We need the endless track for one side of a skid-steered crawler that works on paving, gravel and grass. It runs round two driven wheels of 105 mm diameter, 408 mm apart, whose axles stand 66 mm above the ground. Each wheel has 27 grooves, 3.2 mm deep, in two rims: from the first rim's inner end as datum, they cover 0 to 58 mm and 71 to 129 mm, with a free gap between. Parts beside the track leave room from 19 mm before the datum to 133.5 mm after it. Between the wheels, fixed parts inside the loop reach 46.5 mm above the axles. Below the axles, two slide strips for the track's teeth, 7.5 to 37.5 mm and 82.5 to 112.5 mm after the datum, reach 47 mm; in line with the gap between the rims, nothing reaches lower than 42.5 mm. Pull reaches 1.4 kN on top of 350 N of tension, and a wheel may press with 1.9 kN. When the machine turns on the spot the track is dragged sideways and must stay on. Two per machine, 2,000 a year.

Rubber grips but stretches, so natural rubber is press-cured round an endless aramid ply, 144 mm wide. At 1.75 kN the ply carries 12 N per millimetre of width. It has 3 mm of rubber beside it at both edges of the track. A ply of 147 mm, run out to the inner edge, would carry only 2% less per millimetre and lie bare there, where water and grit get at the cords.

Wheel spacing and 27 grooves fix the pitch for a chosen tooth count: 90 teeth give 816 / 63 = 12.95 mm and a 1,166 mm loop. The teeth are 3 mm high. The 150 mm wide band has none on its inner 17 mm, where no rim runs.

Side force goes to a rib, 12 mm wide at its root and 5.3 mm high, in the 13 mm gap between the rims. Its tip is drawn 0.7 mm above the fixed parts inside the loop. The upper run weighs about 14 N per metre and sags 0.8 mm at 350 N, so it touches them even when taut, and when slack it rests on them with its own weight, under 6 N. In the lower run the rib has 4.7 mm of room, and the teeth meet the slide strips after 2.5 mm.

A 4.5 mm band and 9 mm lugs make up the 13.5 mm between wheel and ground. There are 45 rows of three blocks, with every third row turned end for end, which staggers the 13 mm gaps by 12 mm: all that runs straight round the track is 1 mm at their foot and 4 mm at the top.

CAD program (CadQuery, mm):

```python
"""Track. z = 0 is its inner edge, 17.5 mm before the first rim's inner end; x runs from wheel to wheel, y up."""

import math
import cadquery as cq

AXLE_X = 204
TRACK_IN, TRACK_W = 65, 150  # inner edge from the machine's middle, width
WHEEL_R, BAND = 52.5, 4.5  # the track's inner radius and its thickness
TREAD_ROWS, TREAD_SHIFT = 45, 2
LUG_H, LUG_TOP, LUG_FOOT = 9, 7.5, 13
LUG_BLOCKS = [(0, 50), (63, 99), (112, TRACK_W)]  # from the outer edge; two rows in three are the other way round
LUG_BEVEL, LUG_SLOPE = 7, 1.5  # at the track's edges, and between blocks
TRACK_TEETH, WHEEL_TEETH = 90, 27
TOOTH_H, TOOTH_TIP, TOOTH_FOOT = 3, 3, 5.3  # inside the track
TOOTH_FROM = 17  # no rim runs at the inner edge, so it has no teeth
TOOTH_PITCH = 4 * AXLE_X / (TRACK_TEETH - WHEEL_TEETH)
CORD_R = WHEEL_TEETH * TOOTH_PITCH / (2 * math.pi)
CORD_T, CORD_W, CORD_FROM = 0.8, 144, 3  # the ply that takes the pull; it starts 3 mm in, so that rubber covers both its edges
GUIDE_ROOT = 12
GUIDE_TIP = 10.5
GUIDE_H = 5.3
HALF_L = 64.5
SHIM_T = 1.5
GEAR_L = 20
INNER_ARM_T = 6
BODY_Y = 55


def both_sides(half):
    """The corners of one half, and their mirror image about the second axis."""
    return half + [(-x, y) for x, y in reversed(half)]


ARM_Y = BODY_Y + INNER_ARM_T
GEAR_Y = ARM_Y + SHIM_T
WHEEL_Y = GEAR_Y + GEAR_L
GUIDE_AT = WHEEL_Y + HALF_L - TRACK_IN


def along_track(s):
    """The place s along the track's cords from the middle of the upper run, on its inner face: x along it, y outward."""
    bend, loop = math.pi * CORD_R, TRACK_TEETH * TOOTH_PITCH
    s = (s + AXLE_X) % loop
    run, s = divmod(s, loop / 2)
    turn = max(s - 2 * AXLE_X, 0) / bend * 180
    return (
        cq.Location((0, 0, 0), (0, 0, 1), 180 * run)
        * cq.Location((min(s, 2 * AXLE_X) - AXLE_X, 0, 0), (0, 0, 1), -turn)
        * cq.Location((0, WHEEL_R, 0))
    )


def belt(inner_r, outer_r, start, width):
    """A flat belt round both axles."""
    return (
        cq.Workplane("XY", origin=(0, 0, start))
        .slot2D(2 * AXLE_X + 2 * outer_r, 2 * outer_r)
        .slot2D(2 * AXLE_X + 2 * inner_r, 2 * inner_r)
        .extrude(width)
    )


def tread_row(blocks):
    foot, top = BAND - 1, BAND + LUG_H
    row = (
        cq.Workplane("XY")
        .polyline(both_sides([(LUG_FOOT / 2 + (LUG_FOOT - LUG_TOP) / 2 / LUG_H, foot), (LUG_TOP / 2, top)]))
        .close()
        .extrude(TRACK_W)
    )
    sides = cq.Workplane("YZ", origin=(-LUG_FOOT, 0, 0))
    for a, b in blocks:
        sides = sides.polyline([
            (foot, a),
            (BAND + 0.5, a),
            (top, a + (LUG_SLOPE if a else LUG_BEVEL)),
            (top, b - (LUG_SLOPE if b < TRACK_W else LUG_BEVEL)),
            (BAND + 0.5, b),
            (foot, b),
        ]).close()
    return row.intersect(sides.extrude(2 * LUG_FOOT)).val()


def track_teeth():
    tooth = (
        cq.Workplane("XY", origin=(0, 0, TOOTH_FROM))
        .polyline(both_sides([(TOOTH_TIP / 2, -TOOTH_H), (TOOTH_FOOT / 2 + (TOOTH_FOOT - TOOTH_TIP) / 2 / TOOTH_H, 1)]))
        .close()
        .extrude(TRACK_W - TOOTH_FROM)
        .val()
    )
    teeth = [tooth.moved(along_track(k * TOOTH_PITCH)) for k in range(TRACK_TEETH)]
    return cq.Workplane(obj=cq.Compound.makeCompound(teeth))


TREAD = [along_track(TREAD_SHIFT + k * TRACK_TEETH * TOOTH_PITCH / TREAD_ROWS) for k in range(TREAD_ROWS)]


def tread_rows():
    long_outside, long_inside = tread_row([(TRACK_W - b, TRACK_W - a) for a, b in LUG_BLOCKS]), tread_row(LUG_BLOCKS)
    rows = [(long_outside if k % 3 == 1 else long_inside).moved(place) for k, place in enumerate(TREAD)]
    return cq.Workplane(obj=cq.Compound.makeCompound([lug for row in rows for lug in row.Solids()]))


def track_guide():
    tip, root = GUIDE_TIP / 2, GUIDE_ROOT / 2
    return swept_round_axles([(WHEEL_R - GUIDE_H, GUIDE_AT - tip), (WHEEL_R, GUIDE_AT - root), (WHEEL_R + 1, GUIDE_AT - root),
                              (WHEEL_R + 1, GUIDE_AT + root), (WHEEL_R, GUIDE_AT + root), (WHEEL_R - GUIDE_H, GUIDE_AT + tip)])


def make_track_cord():  # the cords of the ply are drawn as one sheet
    return belt(CORD_R - CORD_T / 2, CORD_R + CORD_T / 2, CORD_FROM, CORD_W)


def swept_round_axles(profile):
    """The solid that a half section (r, z) gives round both axles and between them."""
    run = cq.Workplane("YZ", origin=(-AXLE_X, 0, 0)).polyline(profile).close().extrude(2 * AXLE_X)
    bend = cq.Workplane("YZ", origin=(AXLE_X, 0, 0)).polyline(profile).close().revolve(180, (0, 0), (0, -1))
    half = run.union(bend)
    return half.union(half.rotate((0, 0, 0), (0, 0, 1), 180))


track = (
    belt(WHEEL_R, WHEEL_R + BAND, 0, TRACK_W)
    .union(track_teeth())
    .union(tread_rows())
    .union(track_guide())
    .cut(make_track_cord())
)

result = track
```
